- Links the roll motor of a camera mount to its tilt motor. 60 a year.
- Datum: centre of the roll motor's output face. Z runs forward along the level roll axis, X sideways.
- Roll motor: 47 mm across, four M3 threads on a 30 mm circle, 10 mm hollow shaft. The part must shift 6 mm each way along X for balance.
- Tilt motor: the same size and thread pattern. It is fixed by its back at x = 82, facing the roll axis, with its own axis at z = 91.
- Tilt stop: a post with an M3 thread on the same face, at z = 121.
- Roll stop: a fixed 6 mm post, 27.4 mm from the roll axis and square to X, stands 5 mm past the output face. The part must meet it at 40 degrees each way.
- Three 2 mm leads come through the roll motor's hollow shaft. One ends at the tilt motor and two go on through its shaft. They must be protected.
- Load: about 1 kg near the roll axis, at z = 91.

The camera's weight twists the first leg with about 0.9 N·m, and any twist shows in the picture. A closed section is best here. Box tube of 36 x 15 x 1.2 mm is over seven times as stiff in torsion as a flat bar of 36 x 5 mm, and a third lighter. That holds for whole tube: the window for the screws leaves the section open for about 9 mm between the roll motor's screws and the rest of the leg, so the yoke as a whole gains less. The leads run inside it. Sharp edges in a 1.2 mm wall would chafe them, so the cable slot and the 22 mm hole that they pass through, and the window that they turn behind, have their edges rounded by 0.4 mm on both sides of the wall.

It is bent once, to 45 mm on its centre line, which is three times its depth. 6063 can be bent in temper T4 and then aged to T6. The bend ends 15 mm before the tilt motor, so the motor sits on flat wall.

The 36 mm width meets the roll post at 40 degrees, and the first leg runs 27 mm past the axis so that there is an edge to meet. Slots give the 6 mm of shift each way. Screws bear on the wall next to each motor. They go in through a window in the first leg's far wall, and through 6.5 mm holes in the second's.

CAD program (build123d, mm):

```python
"""Roll yoke."""

from math import cos, radians, sin
from build123d import *

M3_CLEAR = 3.4
SEAT_D = 6.5
LEAD_EDGE = 0.4  # rounds the edges that the leads could chafe on
GIMBAL_H = 25
GIMBAL_PCD = 30
YOKE_W, YOKE_T, YOKE_WALL, YOKE_CORNER, YOKE_BEND, YOKE_TAIL = 36, 15, 1.2, 1.5, 45, 27  # box tube, with the leads inside
YOKE_TRIM, TRIM_SLOT, YOKE_WINDOW, CABLE_SLOT, CABLE_HOLE = 6, 3.6, (40, 28), 13, 22  # the yoke slides under the roll motor's screws to balance the roll axis
TRAY_W = 40
ROLL_Y = 91
TILT_X = 57
STOP_D = 6
TILT_STOPS = (-40, 95)
TILT_STOP_R = (TRAY_W + STOP_D) / 2 / cos(radians(TILT_STOPS[0]))
ROLL_YOKE = (TILT_X + GIMBAL_H, ROLL_Y, 36, TILT_STOP_R)


def polar(r, angles):
    return [(r * cos(radians(a)), r * sin(radians(a))) for a in angles]


GIMBAL_HOLES = polar(GIMBAL_PCD / 2, (45, 135, 225, 315))


def trim_slots(trim):
    """For a motor's four screws; the slots lie along X."""
    with BuildSketch() as s:
        with Locations(*GIMBAL_HOLES):
            SlotCenterToCenter(2 * trim, TRIM_SLOT)
    return s.sketch


def yoke_slots_sketch():
    with BuildSketch() as s:
        add(trim_slots(YOKE_TRIM))
        SlotCenterToCenter(2 * YOKE_TRIM, CABLE_SLOT)
    return s.sketch


def yoke_window_sketch():
    with BuildSketch() as s:
        RectangleRounded(*YOKE_WINDOW, SEAT_D / 2)
    return s.sketch


def yoke(reach, rise, end, stop):
    """The first leg lies on z = 0 round the origin; the second is bent up, with its inside at x = reach. Screws go in through the wall that they don't bear on."""
    middle, screws = YOKE_T / 2, [*GIMBAL_HOLES, (stop, 0)]
    second = Plane((reach, 0, rise), x_dir=(0, 0, 1), z_dir=(1, 0, 0))
    with BuildPart() as p:
        with BuildLine(Plane.XZ):
            FilletPolyline((-YOKE_TAIL, middle), (reach + middle, middle), (reach + middle, rise + end), radius=YOKE_BEND)
        with BuildSketch(Plane.YZ.offset(-YOKE_TAIL)):
            with Locations((0, middle)):
                RectangleRounded(YOKE_W, YOKE_T, YOKE_CORNER)
                RectangleRounded(YOKE_W - 2 * YOKE_WALL, YOKE_T - 2 * YOKE_WALL, YOKE_CORNER - YOKE_WALL, mode=Mode.SUBTRACT)
        sweep()
        extrude(yoke_slots_sketch(), middle, mode=Mode.SUBTRACT)
        extrude(Pos(0, 0, middle) * yoke_window_sketch(), middle, mode=Mode.SUBTRACT)
        with BuildSketch(second):
            Circle(CABLE_HOLE / 2)
            with Locations(*screws):
                Circle(M3_CLEAR / 2)
        extrude(amount=middle, mode=Mode.SUBTRACT)
        # Cable slot, cable hole and window are found by their radii, before the screws' holes of the window's radius are cut; the fillet follows the straight edges too
        rounds = [e for e in p.edges().filter_by(GeomType.CIRCLE) if round(e.radius, 3) in (CABLE_SLOT / 2, CABLE_HOLE / 2, SEAT_D / 2)]
        fillet(rounds, LEAD_EDGE)
        with BuildSketch(second.offset(middle)):
            with Locations(*screws):
                Circle(SEAT_D / 2)
        extrude(amount=middle, mode=Mode.SUBTRACT)
    return p.part


result = yoke(*ROLL_YOKE)
```
